This seal closes the joint between a motor's terminal box and its lid against dust and cleaning spray. From the box's centre, the rim measures 96 × 58 mm outside; its walls are 3 mm thick, 4.7 mm at the cable end, with 9 mm square columns in the corners and M4 lid screws at ±43 and ±24 mm. Half-round metal stops on the lid, up to 4.3 mm from each screw's centre on the side facing the corner, land on the box and fix the gap at 1 mm; the lid is opened for wiring, and 2,000 boxes are built a year.

The walls offer a land of only 3 mm and the screws are few, so the seal must close under little force. Closed-cell foam does that, where solid rubber would bow the lid. A 1.5 mm sheet in the 1 mm gap is squeezed by a third, and the metal stops prevent more.

The frame is 95 × 57 mm, 0.5 mm inside the rim's edge. It overhangs the inner edge of the 3 mm walls by 0.5 mm, which gives a band 3 mm wide there and 4.2 mm at the cable end.

At the corners the seal has to pass inside the screws, or water could follow their threads into the box. Each corner is cut off at 45° almost through the screw's centre, with a half-round notch for the shank. That also clears the stops on the outer side. A steel-rule die cuts the whole outline in one stroke.

CAD program (build123d, mm):

```python
"""Lid gasket."""

from math import cos, radians, sin
from build123d import *

BOX_L = 96
BOX_W = 58
GASKET_T = 1.5
LID_SCREW_IN = 5
LID_SCREWS = (BOX_L - 2 * LID_SCREW_IN, BOX_W - 2 * LID_SCREW_IN)
BOX_WALL = 3
BOX_BACK = 4.7
COLUMN = 9
CLEAR = {2.5: 2.9, 3: 3.4, 4: 4.5}


def turned(point, angle):
    """A point turned about the origin; a corner radius behind it is kept."""
    x, y, *radius = point
    c, s = cos(radians(angle)), sin(radians(angle))
    return (x * c - y * s, x * s + y * c, *radius)


LID_HOLES = [(i * LID_SCREWS[0] / 2, j * LID_SCREWS[1] / 2) for i, j in ((1, 1), (-1, 1), (-1, -1), (1, -1))]


def outline(corners):
    """A polygon; a corner given as (x, y, radius) is rounded."""
    area = sum(a[0] * b[1] - b[0] * a[1] for a, b in zip(corners, corners[1:] + corners[:1]))
    with BuildSketch() as sketch:
        Polygon(*[corner[:2] for corner in (corners if area > 0 else corners[::-1])], align=None)
        for x, y, *radius in corners:
            if radius:
                fillet(sketch.vertices().sort_by_distance((x, y, 0))[0], radius[0])
    return sketch.sketch


def box_opening(wall, back, column, radius):
    """The inside of box, gasket or lid: a rectangle less its four corner columns."""
    x, y = BOX_L / 2 - column, BOX_W / 2 - column

    def end(reach):
        half = [(reach, y, 2.2), (x, y, radius), (x, BOX_W / 2 - wall, 2.2)]
        return [(u, -v, r) for u, v, r in reversed(half)] + half

    return outline(end(BOX_L / 2 - back) + [turned(p, 180) for p in end(BOX_L / 2 - wall)])


with BuildPart() as gasket:
    with BuildSketch() as frame:
        Rectangle(BOX_L - 1, BOX_W - 1)
        chamfer(frame.vertices(), 2 * LID_SCREW_IN - 0.7)
        add(box_opening(BOX_WALL + 0.5, BOX_BACK, COLUMN + 0.5, 2), mode=Mode.SUBTRACT)
        with Locations(*LID_HOLES):
            Circle(CLEAR[4] / 2, mode=Mode.SUBTRACT)
    extrude(amount=GASKET_T)

result = gasket.part
```
